- Top block of a hydraulic hammer. It holds the nitrogen that drives the striker down. 60 a year.
- Datum: the joint with the hammer's body, z = 0, on the striker's axis. The body is 170 mm square.
- Four M24 studs on a 120 mm square clamp the block to the body, with nuts on top.
- A seal carrier, 100 mm in diameter, stands up 45 mm from the joint and must be centred. Its spigot does that, 79.94 mm in the body's 80 mm bore. An O-ring 3 mm thick, in a groove 95.4 mm in diameter round the carrier, seals the gas against the block.
- The striker's tail, 64 mm in diameter, rises to z = 155 at most. In a blow it works between z = 85 and 145, and the gas room may shrink by no more than a third.
- A charging valve, M20 x 1.5, enters from the front at z = 150.
- Gas at about 2 MPa; 400 to 700 shocks a minute.
- Room above the joint: 430 mm, shared with a damper.

The block is a length of 170 mm square bar, 340 mm long, so its sides run flush with the body. It needs only sawing, facing and boring on the lathe, drilling, a spot face and one tapped hole. Both ends are faced, since a sawn end is neither flat nor square enough for the joint and the nuts. Alloy steel 42CrMo4 stands the hammering under the nuts.

The bore has two steps. The first, 100.2 mm and 45 mm deep, holds the seal carrier down by its shoulder. With 0.2 mm of play it can't centre the carrier; the spigot does that. It squeezes the O-ring from 3 to 2.4 mm, and must be bored smooth, to Ra 0.8, to hold the gas. The second, 90 mm, goes on to z = 185, which leaves 30 mm over the striker's highest point. In a blow the gas room goes from 762 to 569 cm³, a quarter less.

Stud holes are 25 mm. Between them and the wider bore 22 mm of steel remains, and 12.5 mm to the outside.

The charging hole is drilled 57 mm in from the front, so it opens into the gas room. Its straight thread doesn't seal, so the valve must seal on the face round the hole. The bar's rolled skin is too rough to hold nitrogen, so a spot face 36 mm in diameter and 1 mm deep is cut there, square to the thread. It clears the valve's hexagon, which is 31 mm over the corners, and leaves 17 mm of thread for the valve's 14. Above the bore the block is solid. That length makes the studs longer, so they stretch more and keep their preload under shock.

The part in FreeCAD (millimetres):

```python
"""Gas head."""

import FreeCAD as App
import Part
from FreeCAD import Vector

HOUSING_L = 1250
NOSE_T = 30
CELL, TIE_PITCH, BLOCK_L, GAS_HEAD_L, BUFFER_T = 170, 120, 380, 340, 30
CELL_FOOT = HOUSING_L - NOSE_T - BUFFER_T
BODY_TOP = CELL_FOOT - 2 * BLOCK_L
CHARGE_AT = 280
CHARGE_SPOT_D, CHARGE_SPOT_DEPTH = 36, 1  # the charging valve seals on this spot face, not on the bar's rolled skin
CARRIER_D = 100
CARRIER_FLANGE = 45
X = Vector(1, 0, 0)


def grid(dx, dy, nx=2, ny=2, centre=(0, 0)):
    return [(centre[0] + dx * (i - (nx - 1) / 2), centre[1] + dy * (j - (ny - 1) / 2)) for i in range(nx) for j in range(ny)]


def tap_drill(size, pitch):
    return round(size - pitch + 0.01, 1) if size - pitch < 13 else round(2 * (size - pitch)) / 2


TIE_HOLES = grid(TIE_PITCH, TIE_PITCH)
CHARGE_PORT = Vector(CELL / 2, 0, BODY_TOP - CHARGE_AT)

head = Part.makeBox(CELL, CELL, GAS_HEAD_L, Vector(-CELL / 2, -CELL / 2, 0))

# blind bore with a shoulder for the carrier flange and a lead-in at the mouth
bore_r = (CARRIER_D + 0.2) / 2
head = head.cut(Part.makeCylinder((CARRIER_D - 10) / 2, 185))
head = head.cut(Part.makeCylinder(bore_r, CARRIER_FLANGE))
head = head.cut(Part.makeCone(bore_r + 1, bore_r, 1))

for x, y in TIE_HOLES:
    head = head.cut(Part.makeCylinder(12.5, GAS_HEAD_L, Vector(x, y, 0)))

# charging port: M20 x 1.5, drilled through into the bore
head = head.cut(Part.makeCylinder(tap_drill(20, 1.5) / 2, CELL / 3, CHARGE_PORT, -X))
head = head.cut(Part.makeCylinder(20 / 2, 18, CHARGE_PORT, -X))
head = head.cut(Part.makeCylinder(CHARGE_SPOT_D / 2, CHARGE_SPOT_DEPTH, CHARGE_PORT, -X))

result = head.removeSplitter()
Part.show(result)
```
